- Joins a robot's forearm to its wrist. The pin stays fixed in the forearm; the wrist turns on it.
- Datum: the middle of the forearm's eye, which is bored to 52 mm and ends 55 mm to either side.
- Bearings: two taper roller bearings with a 50 mm bore, from 79.5 to 105.5 mm on either side. Their inner rings must sit tight.
- Loose spacer rings with a 50.2 bore, chamfered 0.5 mm at both ends, fill the gaps between eye and bearings.
- An M8 set screw in the eye can reach the pin at its middle.
- Caps leave free space up to 113 mm on either side.
- The pin goes in from one side and must come out again for service.
- Worst load: 105 kN on one bearing, when the robot is driven against an end stop.
- 150 a year.

At the end stop, 105 kN act 37.5 mm outside the eye, measured to the bearing's middle. On a 50 mm pin that is about 320 MPa. Plain carbon steel would be close to yielding, so I take tempered 42CrMo4, turned and ground.

The middle is 51.98 mm and slides into the eye by hand. The ends are 50.02 mm, a press fit for the inner rings. The steps lie 0.1 mm inside the eye's faces, so the spacers bear on the eye. They hold the pin between them by the chamfers of its steps and of their bores, which meet after up to 0.2 mm of play either way. A waist 10 mm wide and 1 mm deep takes the set screw, so that any burr it raises stays below the sliding surface.

The pin is 208 mm long and ends 1.5 mm inside the bearings' outer faces, well clear of the caps. One end has an M10 thread for a puller.

The part in CadQuery (millimetres):

```python
"""Hinge pin."""

import cadquery as cq

HINGE_BEARING_BORE = 50  # taper roller bearing 33110, ISO 355
HINGE_SEAT = 52
HINGE_EYE = 55
HINGE_LUG = (60, 115)
HINGE_SPIGOT = 9

SHIM = 0.5  # picked at assembly and laid under the caps, to set the pair of bearings
HINGE_CUP = HINGE_LUG[1] - HINGE_SPIGOT - SHIM
EASY = 0.02
TIGHT = 0.02  # m6, on a journal that takes a pressed ring
END_PLAY = 0.2
HINGE_SHOULDER, HINGE_END = HINGE_EYE - END_PLAY / 2, HINGE_CUP - 1.5  # the two spacers centre the pin by its shoulders; the set screw bears in its waist
EDGE = 0.5  # chamfer on each edge that stands out

# puller thread
THREAD = 10
PITCH = 1.5
THREAD_DEPTH = 20
DRILL = THREAD - PITCH
DRILL_DEPTH = THREAD_DEPTH + 3 * PITCH

journals = (
    cq.Workplane("XY")
    .circle((HINGE_BEARING_BORE + TIGHT) / 2)
    .extrude(HINGE_END, both=True)
    .edges("%CIRCLE and (<Z or >Z)")
    .chamfer(EDGE)
)

middle = (
    cq.Workplane("XY")
    .circle((HINGE_SEAT - EASY) / 2)
    .extrude(HINGE_SHOULDER, both=True)
    .edges("%CIRCLE and (<Z or >Z)")
    .chamfer(EDGE)
)

waist = (
    cq.Workplane("XY")
    .circle(HINGE_SEAT)
    .circle((HINGE_SEAT - 2) / 2)
    .extrude(5, both=True)
)

puller_thread = (
    cq.Workplane("XZ", origin=(0, 0, HINGE_END))
    .polyline([
        (0, 0.5),
        (THREAD / 2, 0.5),
        (THREAD / 2, -THREAD_DEPTH),
        (DRILL / 2, -THREAD_DEPTH),
        (DRILL / 2, -DRILL_DEPTH),
        (0, -DRILL_DEPTH - 0.3 * DRILL),
    ])
    .close()
    .revolve(360, (0, 0, 0), (0, 1, 0))
)

result = journals.union(middle).cut(waist).cut(puller_thread)
```
